A derailleur cage hangs from its driven link on this pin. Once fitted it is never taken out.

Distances run forward from the rear face of the rear ear:

- 0 to 1.52 mm: rear ear, steel, hole 5.1 mm.
- 1.52 to 9.52 mm: gap, holding a link 7.3 mm long with an anodised 5.00 mm bore. The link swings 35° and must stay free; play on the diameter 0.03 to 0.1 mm.
- 9.52 to 11.04 mm: front ear, hole 4.1 mm.
- A flat bridge lies 5.5 mm below the axis.

Loads are 115 N across the pin and 1.5 N·m trying to skew it. It works in road spray. The yearly need is 50,000.

A permanent joint at this volume is cheapest as a rivet, but plain riveting would squeeze the ears onto the link. So the pin has a shoulder: a 4.97 mm journal, 9.52 mm long, ends exactly at the front ear, and a 4 mm tail passes through it. Peening clamps that ear against the shoulder and leaves the 8 mm gap alone.

The material is 304 stainless, soft enough to peen and safe in spray. The blank is cold headed and its journal ground, for 0.03 mm of play in the link.

The head is 7.2 mm across and 1 mm high, well clear of the bridge. The peened end is 6.4 mm across and 0.9 mm high, wide enough to cover the 4.1 mm hole.

Strength is no issue. The worst ear carries 115 / 2 + 1,500 / 9.5 = 215 N, or 17 MPa of shear in the tail.

The part in OpenSCAD (millimetres):

```openscad
// Rivet. The shoulder keeps the ears from pinching the link.
//
// z is 0 at the rear face of the rear ear and points rearward, so the tail lies below 0.

$fn = 96;

SHEET = 1.52;  // stock strip
JOURNAL = 4.97;
EAR_GAP = 8;
PIN_TAIL = 4;  // the rivet steps down to this in the front ear
RIVET_HEAD = [7.2, 1];
RIVET_SET = [6.4, 0.9];
RIVET_L = SHEET + EAR_GAP;

// From the tail up; end is the diameter and height of what stands beyond the front ear.
module rivet_profile(end) {
    d = RIVET_HEAD[0];
    h = RIVET_HEAD[1];
    z = -RIVET_L - SHEET;
    tail = PIN_TAIL / 2;

    tip = [
        [0, z - end[1]],
        [end[0] / 2 - 0.4, z - end[1]],
        [end[0] / 2, z - end[1] + 0.4],
        [end[0] / 2, z]
    ];
    journal = [
        [tail, z],
        [tail, -RIVET_L],
        [JOURNAL / 2, -RIVET_L],
        [JOURNAL / 2, 0]
    ];
    head = [[d / 2, 0], [d / 2, h / 2], [d / 2 - 1, h], [0, h]];

    polygon(concat(tip, journal, head));
}

rotate_extrude()
    rivet_profile(RIVET_SET);
```
